- Joins the front and rear posts on one side of a 19-inch electronics cabinet, carries two rack rails and holds a wiring loom.
- Datum: midway between its two post screws. The posts have flat fins with an M6 thread 340 mm to each side of the datum. The part lies against the fins' inner faces.
- The fins end 330 mm from the datum and the posts begin at 358 mm. Between the fins, 32 mm is free outwards, up to the side cover.
- Three ties stand one above another on each side. Under the lowest, at each end, a lower rail lies against the same fin, from 300 to 357 mm from the datum. Its top is 42.2 mm below the datum.
- A rail lies against its inner face at each end, held by one M6 screw from inside, 233 mm from the datum and 17.9 mm below it.
- An upright loom, 176 mm wide and 10 mm thick, is strapped on with its middle 75 mm behind the datum. The part must serve both sides of the cabinet, turned round.
- Load: about 30 kg of modules (estimate) on six front joints, 30 × 9.81 / 6 = 49 N each.
- Dry room, 22 °C. 240 a year.

The tie spans 680 mm between single screws and has to give the rails a flat, threaded seat. It is laser-cut from 2.66 mm DC01, folded to a channel and powder-coated, which needs no tooling at 240 a year.

Strength does not set the gauge. 49 N at 107 mm from the end screw gives at most 5.2 N m, and the 64 mm web alone takes that at 5,200 / (2.66 × 64² / 6) = 3 MPa. The threads do: M6 gets 2.7 pitches here, and 1.5 in a 1.5 mm sheet. The rail screws still get only half the standard torque.

Two 16 mm flanges make the web about 40 times stiffer sideways. They point outwards, away from rails and loom, and are 590 mm long, so they end 35 mm short of the fins. Beyond them the web narrows to 52 mm, which keeps its ends clear of the bends. It also takes the lowest tie over the lower rails, with 1 mm to spare; a 64 mm end would hit them.

Eight 24 × 10 mm slots at 50 mm pitch lie symmetrically, so the loom finds a slot at each edge on either side of the cabinet.

The model, in OpenSCAD:

```openscad
// Tie. The origin is the middle of the web's inner face, 15.25 mm below
// the datum between the post screws; x points outwards and z up.

$fn = 96;

HEAVY = 2.66;  // rails, ties, plinth
CLEAR_6 = 7;  // clearance hole for M6
U = 44.45;
RACK_Z = 173;  // underside of the lowest unit
UPPER_Y = 143;
UPPER_RAILS = [8, 21];  // first unit, height in units
UPPER_RAILS_Z = RACK_Z + (UPPER_RAILS[0] + UPPER_RAILS[1] / 2) * U;
DEPTH = 800;
BASE_Z = 110;
TOP_Z = 1520;
MID_Z = (BASE_Z + TOP_Z) / 2;
FIN_HOLE_Y = 60;
FIN_PITCH = 30.5;
TIE_Z = MID_Z + 6 * FIN_PITCH;  // the middle tie
TIE_L = 704;
TIE_H = 64;
TIE_FLANGE = 16;
TIE_FLANGE_L = 590;
TIE_END_H = 52;
TIE_SLOT = [24, 10];  // for cable ties
TIE_SLOT_PITCH = 50;
TIE_SLOTS = 8;
TIE_DROP = TIE_Z - UPPER_RAILS_Z;
UPPER_RAIL_HOLE = 24;
eps = 0.01;

function span(size, middle = 0) = [middle - size / 2, middle + size / 2];

// A hole through the web, along x.
module drill(d, y, z) {
    translate([-eps, y, z])
        rotate([0, 90, 0])
            cylinder(d = d, h = HEAVY + 2 * eps);
}

// A rectangle from x = left to x = right, with its two left corners rounded.
module round_left(left, right, h, r) {
    hull() {
        for (y = span(h - 2 * r))
            translate([left + r, y])
                circle(r);
        translate([left + r, -h / 2])
            square([right - left - r, h]);
    }
}

// Section of the folded sheet; the inside radius is the thickness.
module folded() {
    difference() {
        round_left(0, TIE_FLANGE, TIE_H, 2 * HEAVY);
        round_left(HEAVY, TIE_FLANGE + eps, TIE_H - 2 * HEAVY, HEAVY);
    }
}

module slot(size) {
    hull()
        for (x = span(size[0] - size[1]))
            translate([x, 0])
                circle(d = size[1]);
}

module tie() {
    difference() {
        union() {
            rotate([90, 0, 0])
                linear_extrude(TIE_FLANGE_L, center = true)
                    folded();
            translate([0, -TIE_L / 2, -TIE_END_H / 2])
                cube([HEAVY, TIE_L, TIE_END_H]);
        }
        for (y = span(DEPTH - 2 * FIN_HOLE_Y))
            drill(CLEAR_6, y, FIN_PITCH / 2);
        for (y = span(DEPTH - 2 * (UPPER_Y + UPPER_RAIL_HOLE)))
            drill(6, y, -TIE_DROP);
        for (k = [0 : TIE_SLOTS - 1])
            translate([-eps, (k - (TIE_SLOTS - 1) / 2) * TIE_SLOT_PITCH, 0])
                rotate([90, 0, 90])
                    linear_extrude(HEAVY + 2 * eps)
                        slot(TIE_SLOT);
    }
}

tie();
```
